- Fixed part from which a tunnel robot's camera hangs and turns; it also carries the pan motor.
- Datum: its underside, on the pan axis; up is positive.
- Below: a printed cup with four M3 inserts on a 102 circle, at 45°. Its flat rim, open 98 across, bears on the underside.
- Two 6804 bearings (20 × 32 × 7), stacked from 3 to 17. A 23.5 mm shaft collar comes up to them, and a rubber lip seal on it wipes the underside.
- A cap sits at 19. Its 31.95 spigot goes down 1.9, and three M3 screws on a 41 circle hold it.
- Motor: 28 square, standing on top, shaft down, axis at y −40; pilot 22 × 2, M2.5 threads at 23 square. Gears turn close under the flange.
- Home switch: M5 × 0.5 at x −40.
- Load: camera under 10 N, 0.33 N m. Damp air. 60 a year.

Bearing seat and motor pilot set the gear centres, so both belong in one piece of metal. I turn it from 6061: a flange 120 across and 3 thick, with a 50 mm boss up to 19.

The seat is 31.98 mm and starts at 3. Beneath it the bore steps in to 29, which holds the lower bearing's outer ring, and then to 26, which lets the 23.5 collar through. The underside round that hole is also the face that the seal wipes. The bearings are pressed in, 0.02 tight, and that holds them endways. The cap's spigot ends at 17.1, 0.1 above them, so that the cap sits down on the boss.

The boss leaves 3 mm of wall on each side of the cap's M3 threads, and its 25 mm radius stays 1 clear of the motor's body. The motor's pilot hole is reamed 22 at 40 from the axis. Its screws come from below and are countersunk, which keeps their heads well away from the gears. The outer two, 52.8 from the pan axis, lie under the cup's rim, so they must be flush and go in before the cup. The switch screws straight into the flange.

The model, in CadQuery:

```python
"""Pan housing."""

import cadquery as cq

PITCH = {2.5: 0.45, 3: 0.5, 4: 0.7, 5: 0.8, 6: 1, 8: 1.25, 10: 1.5, 12: 1.75, 16: 2}
CLEAR = {2.5: 2.9, 3: 3.4, 4: 4.5, 5: 5.5, 6: 6.6, 8: 9}
MODULE = 0.8
PINION_TEETH = 18
PAN_TEETH = 82
PAN_CENTRES = MODULE * (PINION_TEETH + PAN_TEETH) / 2
PAN_CAP_PCD = 41
PAN_PCD = 102
PAN_HOME = (-40, 0)
PAN_T = 3
PAN_D = 120
PAN_BOSS = 19
PAN_PILOT = (22, 2)
PAN_MOTOR_PITCH = 23

edge = 0.4
boss_r = 50 / 2
bore_r, step_r, seat_r = 26 / 2, 29 / 2, 31.98 / 2

# The outside and the bore as (radius, z), with lead-in chamfers
outline = [
    (PAN_D / 2 - edge, 0),
    (PAN_D / 2, edge),
    (PAN_D / 2, PAN_T - edge),
    (PAN_D / 2 - edge, PAN_T),
    (boss_r, PAN_T),
    (boss_r, PAN_BOSS - edge),
    (boss_r - edge, PAN_BOSS),
    (seat_r + edge, PAN_BOSS),
    (seat_r, PAN_BOSS - edge),
    (seat_r, PAN_T),
    (step_r + edge, PAN_T),
    (step_r, PAN_T - edge),
    (step_r, PAN_T - 1),
    (bore_r + edge, PAN_T - 1),
    (bore_r, PAN_T - 1 - edge),
    (bore_r, edge),
    (bore_r + edge, 0),
]
body = cq.Workplane("XZ").polyline(outline).close().revolve(360, (0, 0, 0), (0, 1, 0))

# Flange holes: mounting screws, motor pilot and home sensor
flange = cq.Workplane("XY", origin=(0, 0, PAN_T))
body = body.copyWorkplane(flange).polarArray(PAN_PCD / 2, 45, 360, 4).hole(CLEAR[3])
body = body.copyWorkplane(flange).pushPoints([(0, -PAN_CENTRES)]).hole(PAN_PILOT[0])
body = body.copyWorkplane(flange).pushPoints([PAN_HOME]).hole(5)

# Motor screws, countersunk from below
body = (
    body.faces("<Z")
    .workplane(origin=(0, -PAN_CENTRES, 0))
    .rarray(PAN_MOTOR_PITCH, PAN_MOTOR_PITCH, 2, 2)
    .cskHole(CLEAR[2.5], 5.7, 90)
)

# Blind tapped holes for the cap: thread, then the drill that goes first
depth = 8
first = 3 - PITCH[3]
deep = depth + 2 * PITCH[3]
tapped = (
    cq.Workplane("XZ")
    .polyline([
        (0, 0),
        (3 / 2, 0),
        (3 / 2, -depth),
        (first / 2, -depth),
        (first / 2, -deep),
        (0, -deep - 0.3 * first),
    ])
    .close()
    .revolve(360, (0, 0, 0), (0, 1, 0))
    .val()
)
cap_holes = (
    cq.Workplane("XY", origin=(0, 0, PAN_BOSS))
    .polarArray(PAN_CAP_PCD / 2, 30, 360, 3)
    .eachpoint(lambda loc: tapped.moved(loc), useLocalCoordinates=True)
)

result = body.cut(cap_holes)
```
